Between a turret's two side plates, 340 mm apart, an upright cross plate backs the lugs of the boom's lift cylinder. The lugs are 19 mm thick, centred 83.5 mm either side of the middle, and are welded both to this plate's front face and to the deck it stands on. They rise 245 mm at this plate and 262 mm round their pin, which lies 170 mm above the deck. With the boom low, the cylinder pushes rearward with up to 327 kN.

Two 22 mm hoses to that cylinder run through to the front close above the deck, 20 mm either side of the middle. The plate sits outdoors and is needed 30 times a year.

Each lug pushes with about 163 kN, 86.5 mm from a side plate. If this plate carried it all as a simple beam, the moment would be 14 kN m. In 31.75 mm S355, with 270 mm of height left over the hose opening, that means about 310 MPa. So the plate must not work alone: the lugs' welds to the deck take a large share, and its own edges are welded to the side plates and the deck, which stiffens it further. Thinner plate would lose that reserve quickly, since stress goes with the inverse square of thickness.

It is 340 mm wide and 345 mm high, 100 mm above the top of the lugs' seats. The hoses pass through an arch at the foot, 110 mm wide and 75 mm high with 30 mm corners, which lies between the lugs and leaves their seats whole. The two lower corners are cut by 15 mm to clear the welds between deck and side plates.

CAD program (CadQuery, mm):

```python
"""Front plate, drawn lying flat: x runs across from the middle, y is the height above the deck, and z runs rearward from the front face."""

import cadquery as cq

T32 = 31.75
SNIPE = 15  # corner cut that clears a weld
CHEEK_IN = 170
FRONT_H = 345
HOSE_ARCH = (110, 75)

half, (arch, rise) = CHEEK_IN, HOSE_ARCH

hose_arch = (
    cq.Workplane("XY")
    .rect(arch, rise, centered=(True, False))
    .extrude(T32)
    .edges("|Z")
    .edges(">Y")
    .fillet(30)
)

result = (
    cq.Workplane("XY")
    .rect(2 * half, FRONT_H, centered=(True, False))
    .extrude(T32)
    .edges("|Z")
    .edges("<Y")
    .chamfer(SNIPE)
    .cut(hose_arch)
)
```
